A folding drone arm is locked by a wedge clamp, which this screw drives home at 15 N m, about 8.9 kN, and draws off again by 8.75 mm. Distances run along its axis from the face of its washer, with the lock tight. The clamp has an 8.4 mm bore and a 3 mm cross pin at 8.5 mm, centred 4.7 mm off the axis, by which it is pulled. The hinge behind has an M8 thread from 17.5 to 40 mm, and a 2 mm pin at 20.25 mm, 4.2 mm off the axis, that must stop the screw from coming out. Another screw crosses 17 mm in front of the washer, and a 13 mm ring wrench must fit between. Outdoor use with dust; 160 a year.

Both pins and the crossing screw shape this piece. I turn it from 13 mm hexagon bar in 42CrMo4, bought quenched and tempered, and blacken it.

The head is 5.5 mm high. Backed out by 8.75 mm, it still clears the crossing screw by 2.75 mm. A ring can't come off there, so the last turns are made with an open spanner or by hand.

The shank is 8 mm thick and 40 mm long. A 3.4 mm groove takes the clamp's pin, so backing out pulls the clamp along. Behind a 3 mm collar the shank narrows to 6.2 mm, which passes the hinge's pin with 0.1 mm to spare. The M8 thread fills the last 10 mm, and its shoulder meets that pin after 8.75 mm, or seven turns.

The waist is the weakest section: 8.9 kN / 30 mm² = 295 MPa, or roughly 400 MPa with the twist of tightening. The steel yields above 650 MPa.

The part in FreeCAD (millimetres):

```python
"""Short lock screw."""

import math
import FreeCAD as App
import Part
from FreeCAD import Vector

CLAMP_BACK = -50
LOCK_D = 8
LOCK_FLATS = 13
LOCK_WASHER = (13.5, 8.7, 2.5)
LOCK_SEAT = CLAMP_BACK - LOCK_WASHER[2]
SHORT_HEAD = 5.5
LOCK_SHANK = 40
LOCK_THREAD = 10
LOCK_WAIST = 6.2
PULL_PIN, PULL_Y, PULL_PLAY, PULL_COLLAR = (3, 24), -44, 0.2, 3  # a pin in a groove of the screw, by which it pulls the clamp off


def turned(profile):
    """A solid of revolution about z, from its (radius, z) corners."""
    points = [Vector(r, 0, z) for r, z in profile]
    face = Part.Face(Part.makePolygon(points + points[:1]))
    return face.revolve(Vector(0, 0, 0), Vector(0, 0, 1), 360)


LOCK_R, WAIST_END = LOCK_FLATS / math.sqrt(3) + 0.1, LOCK_THREAD - LOCK_SHANK  # LOCK_R clears the hexagon's corners
PULL_GROOVE = [LOCK_SEAT - PULL_Y + s * (PULL_PIN[0] / 2 + PULL_PLAY) for s in (1, -1)]
WAIST_START = PULL_GROOVE[1] - PULL_COLLAR
SHANK_PROFILE = [(LOCK_R, 0), (LOCK_D / 2, 0),
                 *(corner for top, foot in (PULL_GROOVE, (WAIST_START, WAIST_END))
                   for corner in ((LOCK_D / 2, top), (LOCK_WAIST / 2, top), (LOCK_WAIST / 2, foot), (LOCK_D / 2, foot))),
                 (LOCK_D / 2, 0.9 - LOCK_SHANK), (LOCK_D / 2 - 0.9, -LOCK_SHANK), (0, -LOCK_SHANK)]
top = SHORT_HEAD
below_head = SHANK_PROFILE

corner_r = LOCK_FLATS / math.sqrt(3)
corners = [Vector(corner_r * math.cos(math.radians(60 * i)), corner_r * math.sin(math.radians(60 * i)), -LOCK_SHANK)
           for i in range(6)]
hexagon = Part.Face(Part.makePolygon(corners + corners[:1])).extrude(Vector(0, 0, LOCK_SHANK + top))
part = hexagon.common(turned([(0, top), (LOCK_R - 1.2, top), (LOCK_R, top - 1.2), *below_head]))

result = part.removeSplitter()
Part.show(result)
```
